This shaft takes the torque out of a small two-stage planetary gear and into a leg strut. Peak is 15 N m, both ways. The strut also pushes with 58 N across the axis, 85 mm from the datum with the leg straight down. With the leg 30° out to the side, its limit, that grows to 65 N at 196 mm. Distances run outward from the face next to the planets.

- Three planets on 5 mm pressed pins, on a 22.5 mm circle.
- Ball bearing 30 × 42 × 7, starting 0.3 mm from the face.
- Drawn-cup needle bearing 15 × 21 × 12, from 16.5 to 28.5 mm, without an inner ring.
- Stop arm from 29.5 to 32.5 and strut hub from 32.5 to 42, both with a six-rib bore, 11 × 14 mm, ribs of 2 mm radius. An M5 screw holds the hub on.
- A sun gear, 8.8 mm over its teeth, ends 0.15 mm from the face and mustn't escape.

It runs in grease. 2,000 a year.

Carrier and shaft in one piece save a joint in the most loaded place, so I turn both from heat-treated 42CrMo4 bar.

The flange is 8.3 mm thick and holds the three pins in reamed 4.98 mm holes. Its rim is the ball bearing's seat, with a 32 mm shoulder behind it. The needles run straight on the shaft, so that length is hardened and ground to 14.995 mm.

The end has six round flutes, 11.5 mm long, and an M5 thread 11 mm deep. The weakest section is the 11 mm core round that thread: 15 N m gives about 60 MPa in torsion, and the strut's push about 26 MPa in bending with the leg straight down, but 87 MPa with it 30° out. Together the worst comes to about 135 MPa (von Mises), well below the steel's yield of some 750 MPa.

A 7 mm hole, 23 mm deep, lightens the shaft from the planet side. It is smaller than the sun's 8.8 mm, so the face still keeps the sun in. Three 9 mm pockets between the pins take out more weight. The hole stops short of the thread's.

CAD program (CadQuery, mm):

```python
"""Output shaft. Its flange carries the planets and keeps the sun gear in; its spline carries the stop arm and the strut's hub.

The face next to the planets is at z = -25, and outward is toward -z.
"""

import math
import cadquery as cq

MODULE = 0.5
SUN_TEETH = 15
PLANET_TEETH = 30
ORBIT = MODULE * (SUN_TEETH + PLANET_TEETH) / 2
PLANET_ANGLES = (0, 120, 240)
PIN_HOLE = 4.98
CARRIER_D = 32
OUTPUT_BEARING_Z = -32.3  # outward end of the ball bearing, a 6806, on the flange
MAIN_SEAT = 30.01
SPLINE_D = 14
SPLINE_ROOT = 11
SPLINE_FLUTES = 6
FLUTE_R = 2
SPLINE_FROM = 54.5
SPLINE_TO = 66
HUB_THREAD_L = 11
OUTPUT_FLANGE, OUTPUT_RACE = (-33.3, -25), (14.995, -40)  # h5
OUTPUT_HOLLOW, OUTPUT_POCKET = (7, 23), (9, 9, 6)  # pockets between the pins: across, how far out, deep


def polar(radius, angle):
    return radius * math.cos(math.radians(angle)), radius * math.sin(math.radians(angle))


def tan(angle):
    return math.tan(math.radians(angle))


def rod(d, start, end, places=((0, 0),)):
    """Upright cylinders from one z to another."""
    return cq.Workplane("XY", origin=(0, 0, start)).pushPoints(places).circle(d / 2).extrude(end - start)


def drilled(d, start, way, depth):
    """A blind hole with the drill's point, up (way = 1) or down (way = -1) from z = start."""
    return (
        cq.Workplane("XZ", origin=(0, 0, start))
        .polyline([(0, 0), (d / 2, 0), (d / 2, way * depth), (0, way * (depth + d / 2 / tan(59)))])
        .close()
        .revolve(360, (0, 0), (0, 1))
    )


def tapped(d, pitch, start, way, depth):
    """A blind thread, drilled three pitches deeper."""
    return rod(d, start, start + way * depth).union(drilled(d - pitch, start, way, depth + 3 * pitch))


def flute_places():
    return [polar(SPLINE_ROOT / 2 + FLUTE_R, k * 360 / SPLINE_FLUTES) for k in range(SPLINE_FLUTES)]


def pin_places():
    return [polar(ORBIT, angle) for angle in PLANET_ANGLES]


across, out, deep = OUTPUT_POCKET
pocket_places = [polar(out, angle + 60) for angle in PLANET_ANGLES]

shaft = (
    rod(SPLINE_D, -SPLINE_TO, -SPLINE_FROM).faces("<Z").edges().chamfer(0.5)
    .union(rod(OUTPUT_RACE[0], -SPLINE_FROM, OUTPUT_RACE[1]).faces("<Z").edges().chamfer(0.25))
    .union(rod(15.6, OUTPUT_RACE[1], OUTPUT_FLANGE[0]))
    .union(rod(CARRIER_D, OUTPUT_FLANGE[0], OUTPUT_BEARING_Z).faces("<Z").edges().chamfer(0.3))
    .union(rod(MAIN_SEAT, OUTPUT_BEARING_Z, OUTPUT_FLANGE[1]).faces(">Z").edges().chamfer(0.3))
)

result = (
    shaft
    .cut(rod(across, OUTPUT_FLANGE[1], OUTPUT_FLANGE[1] - deep, pocket_places))
    .cut(rod(2 * FLUTE_R, -SPLINE_FROM, -SPLINE_TO, flute_places()))
    .cut(tapped(5, 0.8, -SPLINE_TO, 1, HUB_THREAD_L))
    .cut(drilled(OUTPUT_HOLLOW[0], OUTPUT_FLANGE[1], -1, OUTPUT_HOLLOW[1]))
    .cut(rod(PIN_HOLE, OUTPUT_FLANGE[0], OUTPUT_FLANGE[0] + 10, pin_places()))
)
```
